Three of a swimming robot's legs each need a block of lift above them, at least 15 g in fresh water, at depths down to 2 m. It sits on the frame's flat top, which ends at a rim 115 mm from the robot's centre; on one side of the leg's line its mount carries on flush beyond that.

Two M4 screw heads on Ø9 washers stand 3 mm proud, 103 mm from the centre and 15 mm either side of the leg's line.

Stay more than 87 mm from the centre, where cables bend, and within 122 mm of it, measured along the leg's line, as a servo's lead swings with the leg beyond that. Stay under 23 mm high: the paddle's bracket comes in above when the leg is raised. Keep within 25 mm either side of the leg's line. We use 15 a year.

A plain block of closed-cell foam does this, cut from 15 mm sheet and glued to the frame's top. It is 33 mm long, from 88 to 121 mm out, and 44 mm wide, with its corners rounded to 2 mm.

The bolt heads would hold it off the frame, so a notch 10 mm wide is cut in from each side over the bolts. It clears the Ø9 washers by 0.5 mm all round. The notches run the full height, so the block needs only one flat cut, and the bolts stay in reach with the float glued on.

What remains is about 18.5 cm³. At a foam density of about 33 kg/m³ it lifts 18.5 × 0.967 = 18 g.

The part in CadQuery (millimetres):

```python
"""Pad float."""

import cadquery as cq

BOLT_R, BOLT_Y = 103, 15
PAD_X, PAD_W, PAD_H, PAD_HOLE = (88, 121), 44, 15, 10

pad = (
    cq.Workplane("XY")
    .box(PAD_X[1] - PAD_X[0], PAD_W, PAD_H, centered=(True, True, False))
    .edges("|Z")
    .fillet(2)
    .translate((sum(PAD_X) / 2, 0, 0))
)

# notches for the bolts
notches = (
    cq.Workplane("XY")
    .pushPoints([(BOLT_R, y) for y in (-BOLT_Y - PAD_HOLE / 2, BOLT_Y + PAD_HOLE / 2)])
    .slot2D(2 * PAD_HOLE, PAD_HOLE, 90)
    .extrude(PAD_H)
)

result = pad.cut(notches)
```
